The compression spring that balances the drill's quill needs a housing, fixed in the floor of the head. A rope from above pulls a seat up inside it and squeezes the spring against the housing's upper end.

Datum: the spring's axis and the head's underside; heights upward, in mm.

- Spring: 49 outside, 5 wire, from 28 to 373 when fitted. It pushes with 427 N, and with 844 N when squeezed by 156 more. The seat is 49.8 across.
- Head: a 56 hole through the floor, M6 threads 34 to the left and right.
- Rope: 2.5 thick, from the axis at 61 to a scroll at 446, where it lies up to 21 to one side.
- Drum: its rim turns at 383.5.
- Below: a cap with an M52x1 thread, 8 long, shuts the housing on the bench. A control's 70 flange, also under the head, is centred 63 in front.

Oil and chips are near. 120 a year.

I make the housing a long can that hangs through the floor by a flange under the head. The spring pushes the can upward, so the flange bears against the casting and the two M6 screws carry almost nothing.

It is turned from free-cutting steel, 388 mm long. The 50 mm bore guides the 49.8 mm seat, and 2.5 mm of wall makes the outside 55 mm, which passes the 56 mm hole. Under 844 N that wall carries only 844/412 = 2 N/mm².

The roof is 5 mm thick and ends 5.5 mm below the turning drum. Its opening is 40 mm because the rope slants: at the roof it is 17.5 mm off the axis, or 18.7 with its own radius. The ring that remains still seats the spring.

The M52x1 thread at the foot is wider than the bore, so seat and spring go in from below.

The 80 mm flange is milled to 55.6 mm from front to back. Left round, it would hit the control's flange, whose edge is 28 mm from the axis.

The part in build123d (millimetres):

```python
"""Spring anchor. A can under whose roof the balance spring is seated.
z = 0 is the fitted spring's lower end, 28 above the head's underside."""

import math
from collections import namedtuple
from functools import cache
from build123d import *

def toward(start, length, angle):
    """The point that lies so far from start, at that angle."""
    return (start[0] + length * math.cos(math.radians(angle)), start[1] + length * math.sin(math.radians(angle)))


def circle_of(count, radius, start=0, centre=(0, 0)):
    return [toward(centre, radius, start + 360 * k / count) for k in range(count)]


CLEAR = {3: 3.4, 4: 4.5, 5: 5.5, 6: 6.6, 8: 9, 10: 11, 12: 13.5, 16: 17.5, 24: 26}
HEAD_BOTTOM = -308
Spring = namedtuple("Spring", "wire outer coils free fitted")
BALANCE_SPRING = Spring(5, 49, 28, 505, 345)
BALANCE_Z = HEAD_BOTTOM + 28
BALANCE_L = BALANCE_SPRING.fitted
BALANCE_CAN_D = 55
CAN_MOUTH = 40
ANCHOR_SCREWS = circle_of(2, 34)
ANCHOR_FLANGE_T = 10
SPRING_CAP_D = 52
SPRING_CAP_L = 8
CAN_FOOT = HEAD_BOTTOM - BALANCE_Z - ANCHOR_FLANGE_T
CUT, KEEP = Mode.SUBTRACT, Mode.INTERSECT
WAYS = {"+X": (1, 0, 0), "-X": (-1, 0, 0), "+Y": (0, 1, 0), "-Y": (0, -1, 0), "+Z": (0, 0, 1), "-Z": (0, 0, -1)}


@cache
def across(axis, at):
    """The sketch plane square to an axis. Its coordinates are y, z for X; x, z for Y; x, y for Z."""
    return {"X": Plane.YZ.offset(at), "Y": Plane.XZ.offset(-at), "Z": Plane.XY.offset(at)}[axis]


def outline(corners):
    """A polygon; a corner's third number is its radius."""
    with BuildSketch() as sketch:
        points = [c[:2] for c in corners]
        clockwise = sum((b[0] - a[0]) * (b[1] + a[1]) for a, b in zip(points, points[1:] + points[:1])) > 0
        Polygon(*(points[::-1] if clockwise else points), align=None)
        for radius in sorted({c[2] for c in corners if len(c) > 2 and c[2]}):
            fillet([at for at in sketch.vertices() if any(c[2:] == (radius,) and math.dist(c[:2], (at.X, at.Y)) < 0.001 for c in corners)], radius)
    return sketch.sketch


def rectangle(u0, u1, v0, v1, radius=0):
    return [(u0, v0, radius), (u1, v0, radius), (u1, v1, radius), (u0, v1, radius)]


def prism(section, axis, start, end, mode=Mode.ADD, at=((0, 0),)):
    """Extrudes an outline or a sketch along an axis, at each of the places."""
    sketch = outline(section) if isinstance(section, list) else section
    extrude([face for spot in at for face in (across(axis, start) * Pos(*spot) * sketch).faces()], end - start, dir=WAYS["+" + axis], mode=mode)


@cache
def disc(d):
    with BuildSketch() as sketch:
        Circle(d / 2)
    return sketch.face()


def boss(d, axis, start, end, at=((0, 0),), mode=Mode.ADD):
    prism(disc(d), axis, start, end, mode, at)


def holes(d, axis, start, end, at=((0, 0),)):
    boss(d, axis, start, end, at, CUT)


def turned(profile, mode=Mode.ADD, place=Location()):
    """Revolves a closed profile of (r, z) about the place's z."""
    revolve((place * (Plane.XZ * outline(profile))).faces(), Axis.Z.located(place), mode=mode)


def stepped(start, *steps, lead=0.5):
    """The profile of a shaft or bore from (diameter, end) steps, with a lead-in at both ends."""
    corners, z = [], start
    for d, end in steps:
        corners += [(d / 2, z), (d / 2, end)]
        z = end
    if lead:
        first, last = corners[0][0], corners[-1][0]
        corners = [(first - lead, start), (first, start + abs(lead)), *corners[1:-1], (last, z - abs(lead)), (last - lead, z)]
    return [(0, start), *corners, (0, z)]


def bored(start, *steps, place=Location(), lead=0.5):
    turned(stepped(start, *steps, lead=-lead), CUT, place)


under, thread_top = CAN_FOOT + ANCHOR_FLANGE_T, CAN_FOOT + SPRING_CAP_L
with BuildPart() as can:
    turned(stepped(CAN_FOOT, (80, under), (BALANCE_CAN_D, BALANCE_L + 5)))
    prism(rectangle(-45, 45, -27.8, 27.8), "Z", CAN_FOOT, BALANCE_L + 5, KEEP)
    bored(CAN_FOOT, (SPRING_CAP_D, thread_top), (SPRING_CAP_D + 0.3, thread_top + 2), (BALANCE_SPRING.outer + 1, BALANCE_L), (CAN_MOUTH, BALANCE_L + 5), lead=0)
    holes(CLEAR[6], "Z", CAN_FOOT, under, ANCHOR_SCREWS)

result = can.part
```
